Last gear of a small toy gearbox; it turns the drive axle at 193 rpm.

Along the axle, from the face of its 3 mm collar:
- Knurled seat, 2.3 mm across: 0 to 2.2 mm. Beyond it the axle is 2 mm.
- Driving pinion: 10 teeth, module 0.3, 20°, profile shift +0.4, 6.9 mm away, from 0.5 to 4.4 mm. It floats 0.3 mm either way.
- The housing leaves a radius of 5.95 mm for teeth, between 0.5 and 3.9 mm.

Requirements:
- Ratio 3.6:1.
- Stall torque 2.4 mN·m, passed to the axle without slip.
- The gear is pushed on from the axle's end, and must find its place without a gauge.
- No lubrication.
- 400,000 a year.

A ratio of 3.6 on 10 teeth needs 36, and a shift of −0.4 keeps the 6.9 mm centre distance. The tips then reach a radius of 5.58 mm, which leaves 0.37 mm to the housing.

The stall torque puts 2.4 / 5.4 = 0.44 N on the teeth, so a face of 2.4 mm is ample. It lies between 1.0 and 3.4 mm from the collar, and the pinion covers it at both ends of its float.

The same torque is 2.1 N at the seat's surface. A bore of 2.28 mm presses on the 2.3 mm knurl, which bites and keeps the gear from slipping. The bore passes the 2 mm axle freely and grips only on the last stretch. A hub 4.5 mm across then stops on the collar, which sets the position. The lead-in is on that side, which goes on first.

Acetal runs dry, and moulding forms teeth, hub and bore in one shot.

The part in CadQuery (millimetres):

```python
"""Output gear. Its origin is on the toothed face, away from the collar; z runs toward the collar, whose face is at z = 3.4."""

import math
import cadquery as cq

DRAFT = 1.0
TIGHT_STEEL = 0.02
MODULE, PRESSURE_ANGLE, SHIFT, DEDENDUM, BACKLASH = 0.3, 20, 0.4, 1.35, 0.04  # pinions are shifted out and wheels in
WHEEL_TEETH = 36
OUTPUT_FACE = 2.4
OUTPUT_L = 3.4
GEAR_SEAT_D = 2.3


def gear_outline(teeth, shift):
    """Involute teeth, the first on +x."""
    pitch_r, angle = MODULE * teeth / 2, math.radians(PRESSURE_ANGLE)
    base_r, root_r = pitch_r * math.cos(angle), pitch_r + MODULE * (shift - DEDENDUM)
    tip_r = pitch_r + MODULE * (shift + 1)
    mid_r, step = (base_r + tip_r) / 2, 2 * math.pi / teeth

    def involute(r):
        a = math.acos(min(base_r / r, 1))
        return math.tan(a) - a

    def half(r):
        thickness = MODULE * (math.pi / 2 + 2 * shift * math.tan(angle)) - BACKLASH
        return thickness / (2 * pitch_r) + involute(pitch_r) - involute(r)

    def polar(r, a):
        return r * math.cos(a), r * math.sin(a)

    foot, mid, tip = half(base_r), half(mid_r), half(tip_r)
    profile = cq.Workplane("XY").moveTo(*polar(root_r, -foot))
    for a in (k * step for k in range(teeth)):
        profile = (
            profile.lineTo(*polar(base_r, a - foot))
            .threePointArc(polar(mid_r, a - mid), polar(tip_r, a - tip))
            .lineTo(*polar(tip_r, a + tip))
            .threePointArc(polar(mid_r, a + mid), polar(base_r, a + foot))
            .lineTo(*polar(root_r, a + foot))
            .lineTo(*polar(root_r, a + step - foot))
        )
    return profile.close()


bore_d = GEAR_SEAT_D - TIGHT_STEEL
collar = cq.Workplane("XY").circle(GEAR_SEAT_D).extrude(OUTPUT_L, taper=DRAFT)

gear = (
    gear_outline(WHEEL_TEETH, -SHIFT)
    .extrude(OUTPUT_FACE)
    .union(collar)
    .faces(">Z")
    .workplane(origin=(0, 0, OUTPUT_L))
    .cskHole(bore_d, bore_d + 2 * 0.2, 90)
)

result = gear
```
